- Seals a moulded cover to the rear bracket of a motor; IP65, at up to about 100 °C.
- Datum: the motor's axis, y up. Bracket and cover share an outline 80 mm square, with corner flutes whose walls lie 25.5 mm from the axis and whose roots have an 8 mm radius.
- A round platform on the bracket, 67 mm across and 1 mm high, stands inside the seal.
- Four screw heads, 7 mm across, at (-21.4, 35.5) and every 90° from there.
- Four feet of the cover, 5.9 mm across, at (20.8, 35) and every 90°, each with an M3 cover screw through it. The feet hold the faces 0.8 mm apart.
- The cover's rim is 2.2 mm wide on the flats and 1.6 mm round the screws.
- Needed: 60,000 a year.

With the gap fixed at 0.8 mm by the feet, thickness sets the squeeze. A 1 mm sheet is pressed by 20 %, which closes the joint without asking much of a plastic cover. NBR sheet is cheap and cuts cleanly on a steel-rule die, though 100 °C is about its limit.

The main choice is where the seal runs. Holes round the screws would put eight possible leaks inside the seal. I cut the places for screw heads and feet open to the outside edge, so the sealing band passes inside all of them and the screws stay in the wet.

The round hole is 67.4 mm across. It drops over the platform, which centres the gasket while the cover goes on. The band is 3.75 mm wide at its narrowest, beside the screws, and so covers the 1.6 mm rim there with room for misplacement.

The part in build123d (millimetres):

```python
"""Cover gasket."""

import math
from build123d import *

FRAME = 80
FLUTE = 25.5  # from the axis to the walls of the corner flutes
FLUTE_R = 8
SHOULDER_R = 4
PORT = (-21.4, 35.5)  # one of the four M4 frame screws, which stand in a pinwheel
COVER_PORT = (20.8, 35)  # one of the four M3 screws of the encoder cover
PLATFORM_D = 67
GASKET_T = 1
NOTCH_R = 4
COVER_FOOT_D = 5.9


def fluted(inset=0):
    """The body's outline: a square with four corner flutes that clear the mounting bolts."""
    with BuildSketch() as outline:
        Rectangle(FRAME - 2 * inset, FRAME - 2 * inset)
        with GridLocations(FRAME, FRAME, 2, 2):
            Rectangle(FRAME - 2 * (FLUTE - inset), FRAME - 2 * (FLUTE - inset), mode=Mode.SUBTRACT)
        fillet(outline.vertices().sort_by_distance((0, 0, 0))[4:], SHOULDER_R - inset)
        fillet([v for v in outline.vertices() if abs(abs(v.X) - abs(v.Y)) < 0.01], FLUTE_R + inset)
    return outline.sketch


def lobes(port, radius):
    """The four lobes of a pinwheel, out to a radius round their screws."""
    side = 2 * radius + 4
    with BuildSketch() as corners:
        with PolarLocations(0, 4):
            with Locations((port[0] + math.copysign(side / 2 - radius, port[0]), port[1] + side / 2 - radius + 2)):
                RectangleRounded(side, side + 4, radius)
    return corners.sketch


outline, screws, feet = fluted(), lobes(PORT, NOTCH_R), lobes(COVER_PORT, COVER_FOOT_D / 2 + 0.3)
with BuildPart() as gasket:
    with BuildSketch():
        add(outline)
        Circle(PLATFORM_D / 2 + 0.2, mode=Mode.SUBTRACT)
        add(screws, mode=Mode.SUBTRACT)
        add(feet, mode=Mode.SUBTRACT)
    extrude(amount=GASKET_T)

result = gasket.part
```
